Front and rear of our mobile robot each need a rail that takes scrapes and pushes before the painted chassis does. Laser scanners stop the robot ahead of obstacles, so allow for 500 N by hand anywhere along it. At one corner of each end a scanner's painted roof reaches about 86 mm out from the end plate, 80 mm below the chassis top.

The rail lies against a flat steel end plate, 632 mm wide and 8 mm thick. Datum is the middle of that plate's width, level with the chassis top. M8 threads go through the plate at ±200 mm, 22.5 mm below the datum. The rail may not rise above the chassis top, nor reach past ±320 mm with its ends closed.

The front rail also carries a status light that shines upward: 92 mm long, 7.8 wide, 12.5 deep, centred 21 mm to the left. Its lead must leave underneath. Use one part for both ends; 40 a year.

Because the plate backs the rail along its whole length, a push goes straight into the chassis and the rail needs little strength of its own. I take anodised 45 mm T-slot profile, sawn to 592 mm. At the scanners' corners it misses the need: their roofs stand about 41 mm further out, so a wall meets painted steel first. A rubber strip, 8 mm wide and 3 mm thick, must be glued round each roof's outer rim to take the scrapes and pushes there. The profile's 8.2 mm slot takes the light as it is, so no pocket has to be milled.

Two M8 screws hold it. Their heads go into 14.5 mm counterbores, 13 mm deep, which ends them 0.5 mm below the slot's floor: nothing sticks out to catch a trouser leg. That leaves a grip of 32 mm, and a 40 mm screw fills the plate's 8 mm of thread.

A 6.6 mm hole runs from top to bottom, 21 mm off the middle, for the light's lead. The rear rail has it too and leaves it empty. Bought caps close the sawn ends.

The model, in build123d:

```python
"""Bumper, drawn on end: the origin is the section's centre at a sawn end, z runs along the rail and x points away from the end plate.

On the front rail -y is up, z runs to the robot's left, and the brief's datum lies at (-22.5, -22.5, 296).
"""

from collections import namedtuple
from functools import cache
from math import radians, sqrt, tan
from build123d import *

PITCH = {3: 0.5, 4: 0.7, 5: 0.8, 6: 1, 8: 1.25, 10: 1.5}
CLEAR = {3: 3.4, 4: 4.5, 5: 5.5, 6: 6.6, 8: 9, 10: 11}  # ISO 273 medium
DRILL_POINT = 118
X, Y, Z = Vector(1, 0, 0), Vector(0, 1, 0), Vector(0, 0, 1)
BOTH = (1, -1)


def grid(xs, ys, z):
    return [Vector(x, y, z) for x in xs for y in ys]


class Sizes:
    def __init__(self, name, **sizes):
        self.name = name
        vars(self).update(sizes)


PROFILE = 45
REAR, MID, FRONT, SIDE = -710, -275, 280, 320
PLATFORM_Z, SHELF_Z, DECK_Z = 230, 680, 1140
HALF = PROFILE / 2
INNER = SIDE - PROFILE
POST_TOP = DECK_Z - PROFILE
SHELF_T = 6
RAIL_PITCH = 165
SCREW_GRIP = 32
BUTTON_BORE = 14.5
SHELF_RAIL_Z = SHELF_Z - SHELF_T - HALF
CROSS_RAIL_Z = SHELF_RAIL_Z - PROFILE
SQUARE_45 = Sizes("45 x 45", a=PROFILE, slot=(8.2, 3.5, 17, 8, 12.5, 9), core=6.8, void=7.5, edge=3, round=False)
ROUND_45 = Sizes("R45", a=PROFILE, slot=SQUARE_45.slot, core=6.8, void=7.5, edge=1, round=True)
SQUARE_40 = Sizes("40 x 40", a=40, slot=SQUARE_45.slot, core=6.8, void=6, edge=3, round=False)
SQUARE_25 = Sizes("25 x 25", a=25, slot=(6.2, 2, 11.5, 4.5, 7.5, 5.5), core=4.2, void=0, edge=2.5, round=False)
STRUT_X = -657
STRUT_HOLE = 18
PERCH_L = 132
PAD = (50, 94, 35)
PAD_SCREWS = grid((0,), (-32, 32), 0)
BUMPER_L = 592
BUMPER_SCREW_Y = 200
LIGHT_Y = 21
BAR_L = 680
Bore = namedtuple("Bore", "kind at along d depth pitch through")


def drilled(places, along, d, depth, kind="drill", through=True):
    return [Bore(kind, Vector(at), along, d, depth, 0, through) for at in places]


def spotfaced(places, along, d, depth):
    return drilled(places, along, d, depth, "flat", False)


def tapped(places, along, d, depth, pitch=None, through=False):
    return [Bore("tap", Vector(at), along, d, depth, pitch or PITCH[d], through) for at in places]


def pilot(hole):
    """Diameter and full depth of the drill that opens a hole."""
    if hole.kind == "tap":
        return round(hole.d - hole.pitch + 0.01, 1), hole.depth + 3 * hole.pitch
    if hole.kind == "ream":
        return hole.d - 0.2, hole.depth + 0.5
    return hole.d, hole.depth


def cut_holes(holes):
    cutters = []
    for hole in holes:
        outline = [(0, 0), (hole.d / 2, 0), (hole.d / 2, hole.depth)]
        if hole.through or hole.kind == "flat":
            outline.append((0, hole.depth))
        else:
            d, depth = pilot(hole)
            outline += [(d / 2, hole.depth), (d / 2, depth)] * (d < hole.d) + [(0, depth + d / 2 / tan(radians(DRILL_POINT / 2)))]
        cutter = Solid.revolve(Face(Wire.make_polygon([(r, 0, z) for r, z in outline])), 360, Axis.Z)
        cutters.append(Plane(hole.at, z_dir=hole.along) * cutter)
    add(cutters, mode=Mode.SUBTRACT)


@cache
def profile_section(s):
    """Centred on its core; a round one bulges toward +x and +y."""
    h = s.a / 2
    slot, lip, room, upright, depth, floor = s.slot
    side = [(-h - 1, slot / 2), (lip - h, slot / 2), (lip - h, room / 2), (upright - h, room / 2), (depth - h, floor / 2)]
    with BuildSketch() as section:
        Rectangle(s.a, s.a)
        if s.round:
            with Locations((-h, -h)):
                Circle(s.a, mode=Mode.INTERSECT)
        fillet(section.vertices(), s.edge)
        for k in range(2 if s.round else 4):
            Polygon(*side, *[(x, -y) for x, y in side[::-1]], align=None, rotation=90 * k, mode=Mode.SUBTRACT)
        if s.void:
            c = h - 2.5 - s.void / 2
            with Locations(*([(-c, -c), (-c, c - 2), (c - 2, -c)] if s.round else grid((-c, c), (-c, c), 0))):
                RectangleRounded(s.void - s.round, s.void - s.round, 1, mode=Mode.SUBTRACT)
        Circle(s.core / 2, mode=Mode.SUBTRACT)
    return section.sketch


def cross_holes(heights, along):
    """For button head screws whose heads bear just below the slot's floor."""
    mouths = [Z * z - along * HALF for z in heights]
    return spotfaced(mouths, along, BUTTON_BORE, PROFILE - SCREW_GRIP) + drilled([at + along * (PROFILE - SCREW_GRIP) for at in mouths], along, CLEAR[8], SCREW_GRIP)


def member(name, section, length, thread=0, holes=()):
    ends = tapped([(0, 0, 0)], Z, 8, thread) + tapped([(0, 0, length)], -Z, 8, thread) if thread else []
    return name, Sizes(name, section=section, length=length, holes=[*holes, *ends])


def three(length):
    return [length / 2 + k * RAIL_PITCH for k in (-1, 0, 1)]


POST_L, REAR_POST_L, SIDE_RAIL_L = POST_TOP - PLATFORM_Z, SHELF_Z - SHELF_T - PLATFORM_Z, FRONT - MID - 2 * PROFILE
SHORT_THREAD, LONG_THREAD = 16.5, 21
MEMBERS = dict([
    member("Front post", ROUND_45, POST_L, SHORT_THREAD),
    member("Middle post", SQUARE_45, POST_L, SHORT_THREAD,
           cross_holes([SHELF_RAIL_Z - PLATFORM_Z], -X) + cross_holes([CROSS_RAIL_Z - PLATFORM_Z], -Y) + cross_holes([CROSS_RAIL_Z - PLATFORM_Z], Y)[:1]),
    member("Rear post", ROUND_45, REAR_POST_L, SHORT_THREAD, cross_holes([HALF, REAR_POST_L - HALF], -X)),
    member("Front rail", ROUND_45, 2 * INNER, SHORT_THREAD, cross_holes(three(2 * INNER), -X)),
    member("Side rail", ROUND_45, SIDE_RAIL_L, SHORT_THREAD, cross_holes(three(SIDE_RAIL_L), -X)),
    member("Cross rail", SQUARE_45, 2 * INNER, LONG_THREAD),
    member("Shelf rail", SQUARE_45, MID - REAR - PROFILE, LONG_THREAD),
    member("Strut", SQUARE_40, (MID - STRUT_X) * sqrt(2) - SQUARE_40.a, LONG_THREAD, drilled([(0, SQUARE_40.a / 2, STRUT_HOLE)], -Y, CLEAR[6], SQUARE_40.a)),
    member("Bumper", SQUARE_45, BUMPER_L, 0, cross_holes([BUMPER_L / 2 + side * BUMPER_SCREW_Y for side in BOTH], -X)
           + drilled([(0, -HALF, BUMPER_L / 2 + LIGHT_Y)], Y, CLEAR[6], PROFILE)),
    member("Perch", SQUARE_45, PERCH_L),
    member("Holder rail", SQUARE_45, PAD[1], 0, drilled([(0, -HALF, PAD[1] / 2 + at.Y) for at in PAD_SCREWS], Y, CLEAR[6], PROFILE)),
    member("Camera bar", SQUARE_25, BAR_L),
])
name = "Bumper"

bar = MEMBERS[name]
with BuildPart() as profile:
    extrude(profile_section(bar.section), bar.length)
    if bar.holes:
        cut_holes(bar.holes)

result = profile.part
```
